This shaft carries everything that turns in a robot servo motor and drives a reducer. Datum: the flange face, z rearward, mm.
- Reducer hub DIN 5480 N 24×0.6×38, sliding; shaft end at z −58, at least 32 of full teeth.
- Lip seal for 30, z −2.5 to 4.5, against gear oil.
- Front bearing 30×62×16 from z 10, fitted from the nose.
- Rotor core, bore 38, z 35.5 to 110.5, pressed on from the rear.
- Brake hub, bore 28, z 127 to 152, key 8×7×18; then a 0.5 shim and circlip 28×1.5.
- Rear bearing 20×47×14 from z 168.2, behind a 0.5 shim; tab washer and nut M20×1.
- Resolver rotor, bore 16, z 194 to 216, held by an M5 end screw.
- 50 Nm peak at the spline, 22 Nm at the brake, 6000 rpm.
- 20,000 a year.

Everything slides on from one end or the other, so diameters fall both ways from a 42 mm collar at z 31.5, against which the core is pressed. Rearward come 38.05, 34, 28.03, 26, 20.01 and 15.99 mm; forward 36, 30.01 and the spline. The seal's land is 29.95 mm, so the front bearing passes without scoring it.

42CrMo4 can be hardened at the nose, where teeth rub in the sliding hub. The shaft is turned from bar, its spline hobbed and its seats ground between centres. The teeth run out into one shallow cove 22.5 mm across, the weakest section in the motor's torque path: 16 × 50,000 / (π × 22.5³) = 22 MPa.

Full teeth are 35.9 mm long. The thread's relief ends under the rear bearing, so the tab washer is centred on the thread. The tail stops at z 215.5, 0.5 mm short of the resolver rotor, so the end screw clamps the rotor.

CAD program (CadQuery, mm):

```python
"""Shaft."""

import math
import cadquery as cq

FRONT_L = 35
STACK_L = 76
REAR_Z = FRONT_L + STACK_L
LEAD_IN = 0.5
TAP_DRILL = {3: 2.5, 4: 3.3, 5: 4.2, 6: 5, 8: 6.8}
PITCH = {3: 0.5, 4: 0.7, 5: 0.8, 6: 1, 8: 1.25}
DRILL_POINT = 140
FRONT_BEARING = (30, 62, 16)
FRONT_BEARING_Z = 10
WELL_Z = 71
BRAKE_SEAT = 54
REAR_BEARING, REAR_BEARING_PROUD = (20, 47, 14), 0.2  # 6204; it stands 0.2 proud of its housing, so that a plate can clamp its outer ring
REAR_BEARING_SEAT = WELL_Z + REAR_BEARING_PROUD - REAR_BEARING[2]
SHEET = 0.5
END_SHEETS = 7
ACTIVE_Z, ACTIVE_L = FRONT_L + END_SHEETS * SHEET, STACK_L - 2 * END_SHEETS * SHEET
CORE_BORE = 38
DISC_T = 3
SHAFT_TIP, SPLINE_L, SPLINE_SIZE, SPLINE_MODULE, SPLINE_TEETH = -58, 39, 24, 0.6, 38
SPLINE_ANGLE, SPLINE_SHIFT, SPLINE_DEDENDUM, SPLINE_PLAY = 30, 0.45, 0.6, 0.02  # shift and dedendum in modules; the play is 0.1 degree
SPLINE_D, SPLINE_ROOT = SPLINE_SIZE - 0.2 * SPLINE_MODULE, SPLINE_MODULE * (SPLINE_TEETH + 2 * SPLINE_SHIFT - 2 * SPLINE_DEDENDUM)
SPLINE_TOOTH = SPLINE_MODULE * (math.pi / 2 + 2 * SPLINE_SHIFT * math.tan(math.radians(SPLINE_ANGLE))) - SPLINE_PLAY  # on the pitch circle
RUN_OUT = 5  # the grooves run out into the full shank by one shallow cove, not each by itself
CENTRE_DEPTH, TAIL_CENTRE_D = 4.2, 8.1  # centres for hobbing and grinding; the tail's is DIN 332 D M5, with its cone outside the thread
SEAL_LAND_Z, SEAL_LAND_END, SEAL_LAND_D = -5, 8, 29.95  # the bearing passes over it without scoring
COLLAR_D, COLLAR_L, PRESS, BEARING_PRESS, SLIP = 42, 4, 0.05, 0.01, 0.01  # the core's seat is knurled as well, and drawn smooth
HUB_BORE, HUB_L, HUB_PRESS, KEY, KEY_DEPTH = 28, 25, 0.03, (8, 7, 18), 4  # the brake's hub is pressed against its shoulder; DIN 6885 A
CIRCLIP, GROOVE_W = (26.6, 1.5), 1.6  # DIN 471; the shim before it holds it against the groove's rear flank
TAB_W = 4
TAIL_D, TAIL_Z, TAIL_END = 16, 194, 215.5
BRAKE_L = 27.2
BRAKE_GAP = 0.3
ARMATURE_T = 5
LEAF_T = 0.8
HUB_FLANGE_T = 4.7
POLE_Z = REAR_Z + BRAKE_SEAT - BRAKE_L
SHIM_T = 0.5  # DIN 988: the middle size of the shaft's two shims, each of which is chosen to suit at assembly
HUB_Z = POLE_Z - BRAKE_GAP - ARMATURE_T - LEAF_T - HUB_FLANGE_T


def turned(point, degrees):
    c, s = math.cos(math.radians(degrees)), math.sin(math.radians(degrees))
    return point[0] * c - point[1] * s, point[0] * s + point[1] * c


def slope(length, degrees):
    return length * math.tan(math.radians(degrees))


def half_section(points):
    """The (r, z) outline of a round body."""
    return cq.Workplane("XZ").polyline(points).close()


def tube(inside, outside, z0, z1):
    return cq.Workplane("XY", origin=(0, 0, z0)).circle(outside / 2).circle(inside / 2).extrude(z1 - z0)


def drill_depth(size, thread):
    return thread + 2.5 * PITCH[size]


def tapped(size, thread, face, way):
    """A blind tapped hole that enters at z = face and runs along way (1 or -1)."""
    r, depth = TAP_DRILL[size] / 2, drill_depth(size, thread)
    points = [(0, -1), (size / 2, -1), (size / 2, thread), (r, thread), (r, depth), (0, depth + slope(r, 90 - DRILL_POINT / 2))]
    return half_section([(x, face + way * z) for x, z in points]).revolve(360, (0, 0, 0), (0, 1, 0))


CORE_FROM, CORE_TO = ACTIVE_Z - DISC_T, ACTIVE_Z + ACTIVE_L + DISC_T
REAR_BEARING_Z = REAR_Z + REAR_BEARING_SEAT
WASHER_Z = REAR_BEARING_Z + REAR_BEARING[2]
BEARING_SHOULDER, CIRCLIP_Z, KEY_Z = REAR_BEARING_Z - SHIM_T, HUB_Z + HUB_L + SHIM_T, HUB_Z + HUB_L / 2
GROOVE_Z, SPLINE_END = CIRCLIP_Z + CIRCLIP[1] - GROOVE_W, SHAFT_TIP + SPLINE_L
TAB_SLOT = (WASHER_Z - 2.5, TAIL_Z + 3, 2)  # from, to, depth
RELIEF_D, RELIEF_Z, TAIL_THREAD = 18.4, WASHER_Z - 0.3 - GROOVE_W, 14  # the relief ends under the bearing, so that the tab washer is centred on the thread
GROUND_SEATS = [(SEAL_LAND_D, SEAL_LAND_Z, SEAL_LAND_END), (FRONT_BEARING[0] + BEARING_PRESS, SEAL_LAND_END, FRONT_BEARING_Z + FRONT_BEARING[2]), (HUB_BORE + HUB_PRESS, HUB_Z, CIRCLIP_Z + 5),
                (REAR_BEARING[0] + BEARING_PRESS, BEARING_SHOULDER, RELIEF_Z + GROOVE_W), (TAIL_D - SLIP, TAIL_Z, TAIL_END)]  # diameter, from, to


def nose_profile(tips=SPLINE_D):
    """(diameter, z) of the spline, whose teeth are tips across, and of its run-out."""
    chamfer_d, over = SPLINE_ROOT - 1, (tips - SPLINE_ROOT) / 2
    return [(chamfer_d, SHAFT_TIP), (tips, SHAFT_TIP + (tips - chamfer_d) / 2 / slope(1, 30)), (tips, SPLINE_END - over / slope(1, 28)), (SPLINE_ROOT - 0.1, SPLINE_END),
            (SPLINE_ROOT - 0.1, SPLINE_END + RUN_OUT / 2), (SPLINE_D, SPLINE_END + RUN_OUT)]


def shaft_profile(stock=0.0):
    """(diameter, z) from the shank to the tail; stock lies on the ground seats."""
    land, front, hub, rear, tail = [size + 2 * stock for size, _, _ in GROUND_SEATS]
    shoulder, core, nut = FRONT_BEARING_Z + FRONT_BEARING[2], CORE_BORE + PRESS, REAR_BEARING[0]
    return [(SPLINE_D, SEAL_LAND_Z - 3), (SEAL_LAND_D - 2, SEAL_LAND_Z), (land, SEAL_LAND_Z + 2.5),
            (land, SEAL_LAND_END), (front, SEAL_LAND_END + 1), (front, shoulder), (36, shoulder), (36, CORE_FROM - COLLAR_L), (COLLAR_D, CORE_FROM - COLLAR_L), (COLLAR_D, CORE_FROM),
            (core, CORE_FROM), (core, CORE_TO + 1), (core - 1, CORE_TO + 3), (34, CORE_TO + 3), (34, HUB_Z), (hub, HUB_Z), (hub, CIRCLIP_Z + 4), (HUB_BORE - 1, CIRCLIP_Z + 5),
            (26, CIRCLIP_Z + 5), (26, BEARING_SHOULDER), (rear, BEARING_SHOULDER), (rear, RELIEF_Z), (nut, RELIEF_Z + GROOVE_W), (nut, TAIL_Z - 0.8), (nut - 1.6, TAIL_Z),
            (tail, TAIL_Z), (tail, TAIL_END - LEAD_IN), (TAIL_D - 1, TAIL_END)]


def tooth_angle(r, thickness=SPLINE_TOOTH, degrees=SPLINE_ANGLE):
    """Half the angle, in radians, that an involute tooth takes up at r; thickness and pressure angle hold on the pitch circle."""
    pitch, angle = SPLINE_MODULE * SPLINE_TEETH / 2, math.radians(degrees)
    pressure = math.acos(pitch * math.cos(angle) / r)
    return thickness / 2 / pitch + math.tan(angle) - angle - math.tan(pressure) + pressure


def spline_gap():
    """One gap between two involute teeth, on the x axis."""
    root, tip = SPLINE_ROOT / 2, SPLINE_D / 2 + 0.1
    middle = (root + tip) / 2

    def side(r, way):
        return turned((r, 0), way * math.degrees(math.pi / SPLINE_TEETH - tooth_angle(r)))

    return (
        cq.Workplane("XY", origin=(0, 0, SHAFT_TIP))
        .moveTo(*side(root, -1))
        .threePointArc(side(middle, -1), side(tip, -1))
        .lineTo(*side(tip, 1))
        .threePointArc(side(middle, 1), side(root, 1))
        .close()
        .extrude(SPLINE_L)
    )


shaft = half_section([(0, SHAFT_TIP + CENTRE_DEPTH), (slope(CENTRE_DEPTH, 30), SHAFT_TIP), *[(d / 2, z) for d, z in (*nose_profile(), *shaft_profile())],
                      (TAIL_CENTRE_D / 2, TAIL_END), (0, TAIL_END - slope(TAIL_CENTRE_D / 2, 60))]).revolve(360, (0, 0, 0), (0, 1, 0))
shaft = shaft.cut(tube(CIRCLIP[0], COLLAR_D, GROOVE_Z, GROOVE_Z + GROOVE_W))
shaft = shaft.cut(tube(RELIEF_D, COLLAR_D, RELIEF_Z, RELIEF_Z + GROOVE_W))

gap = spline_gap().val()
shaft = shaft.cut(cq.Workplane("XY").polarArray(0, 0, 360, SPLINE_TEETH).eachpoint(lambda loc: gap.moved(loc)))

keyway = (
    cq.Workplane("XZ", origin=(0, HUB_BORE / 2 - KEY_DEPTH, KEY_Z))
    .slot2D(KEY[2], KEY[0], 90)
    .extrude(-KEY[1])
)
tab_slot = (
    cq.Workplane("XZ", origin=(0, REAR_BEARING[0] / 2 - TAB_SLOT[2], (TAB_SLOT[0] + TAB_SLOT[1]) / 2))
    .slot2D(TAB_SLOT[1] - TAB_SLOT[0], TAB_W, 90)
    .extrude(-3)
)
shaft = shaft.cut(keyway).cut(tab_slot).cut(tapped(5, TAIL_THREAD, TAIL_END, -1))

result = shaft
```
